Across the front of a cleaning robot's body runs a rail that carries a hinged brush head. Sideways positions are from the robot's middle, heights from the rail's centre line. Behind the rail are the ends of two side rails at ±210 mm and the body's sheet wall with 5.5 mm holes at ±75 mm, all with fixing points at ±10 mm height. In front it takes two hinge feet, 50 mm wide and 40 mm high, at ±257 mm, and an 80 mm wide height stop at the middle; these must be adjustable sideways at assembly. Each foot is pulled forwards with 115 N and down with 44 N, and the stop pushes back with 230 N. One is needed per robot, 400 a year, for outdoor use.

Sideways adjustment points to slotted profile: nuts slide to wherever the feet and the stop need them. I use 20 × 40 mm 6063-T6 profile with 6 mm slots at ±10 mm height, which matches the fixing points behind. Sawn to 614 mm, it reaches 25 mm past each hinge foot.

Eight 5.5 mm holes go through at ±210 and ±75 mm. The screws would otherwise bear on the slots' lips, which are only 1.6 mm thick over a hollow. So each hole has a 10.5 mm counterbore, 6.1 mm deep, that cuts through the lips and seats washer and head on the profile's core. An M5 cap head with its washer is 6 mm high, so it also ends below the face. The rail is anodised black.

The part in build123d (millimetres):

```python
"""Front rail."""

import math
from build123d import *

LEFT, RIGHT = -1, 1
SIDES = (LEFT, RIGHT)
PY = (0, 1, 0)
NY = (0, -1, 0)
CLEAR = {3: 3.4, 4: 4.5, 5: 5.5, 6: 6.6, 10: 10.5}


def tan(degrees):
    return math.tan(math.radians(degrees))


def plain(at, along, d, wall):
    return dict(at=at, along=along, d=d, depth=wall + 0.3 * d + 1, wall=wall)


BODY_Y = 200
RAIL_W = 20
RAIL_H = 40
SLOT_OFF = 10
LIP = 1.6
CORE_D = 4.2
SLOT = [(3.1, 0), (3.1, LIP), (5.5, LIP), (5.5, 3.4), (2.8, 6.1)]  # half a slot: across, depth
VOID = [(8.3, 2.9), (6, 2.9), (2.8, 6.1)]
FRONT_RAIL_Y = 307
RAIL_Y = BODY_Y + RAIL_W / 2
SLOTS = (-SLOT_OFF, SLOT_OFF)
SINK_D, SINK_DEEP = 10.5, SLOT[-1][1]  # counterbores through the slots' lips seat the screws on the rail's core
FRONT_TIE_Y = 75
FRONT_RAIL_BOLTS = [s * y for s in SIDES for y in (RAIL_Y, FRONT_TIE_Y)]
FRONT_RAIL_HOLES = [plain((x, RAIL_W / 2, z), NY, CLEAR[5], RAIL_W) for x in FRONT_RAIL_BOLTS for z in SLOTS]


def facing(at, z_dir, x_dir=None):
    return Location(Plane(at, x_dir=x_dir, z_dir=z_dir))


def cut(holes):
    """Drills, taps, reams and countersinks the part under construction."""
    for h in holes:
        r, tip = h["d"] / 2, h["d"] / 2 / tan(59)
        wide = h.get("tap", h.get("ream", h["d"])) / 2
        step = h.get("tap_depth", h["depth"] - tip)
        mouth = [(h["countersink"] / 2, 0), (r, h["countersink"] / 2 - r)] if "countersink" in h else [(wide, 0)]
        rest = [(r, step), (r, h["depth"] - tip)] if "tap" in h else []
        with Locations(facing(h["at"], h["along"])):
            add(spun([(0, 0), *mouth, (wide, step), *rest, (0, h["depth"])]), mode=Mode.SUBTRACT)


def spun(points):
    with BuildPart() as part:
        with BuildSketch(Plane.XZ):
            Polygon(*points, align=None)
        revolve(axis=Axis.Z)
    return part.part


def pierce(spots, way, d, length):
    with Locations(*[facing(at, way) for at in spots]):
        Cylinder(d / 2, length, mode=Mode.SUBTRACT)


def rail_outline():
    """Across, up."""
    w, h = RAIL_W / 2, RAIL_H / 2
    slot = [(-a, d) for a, d in SLOT] + SLOT[::-1]
    half = [(w - 1, -h), (w, 1 - h), *[(w - d, z + a) for z in SLOTS for a, d in slot], (w, h - 1), (w - 1, h), *[(-a, h - d) for a, d in slot]]
    return half + [(-u, -v) for u, v in half]


def rail_void():
    half = VOID + [(-u, v) for u, v in VOID[::-1]]
    return half + [(-u, -v) for u, v in half]


start = -FRONT_RAIL_Y
end = FRONT_RAIL_Y
holes = FRONT_RAIL_HOLES
sinks = FRONT_RAIL_BOLTS

with BuildPart() as profile:
    with BuildSketch(Plane.YZ.offset(start)):
        Polygon(*rail_outline(), align=None)
        Polygon(*rail_void(), align=None, mode=Mode.SUBTRACT)
        with Locations(*[(0, z) for z in SLOTS]):
            Circle(CORE_D / 2, mode=Mode.SUBTRACT)
    extrude(amount=end - start)
    pierce([(x, RAIL_W / 2, z) for x in sinks for z in SLOTS], PY, SINK_D, 2 * SINK_DEEP)
    cut(holes)

result = profile.part
```
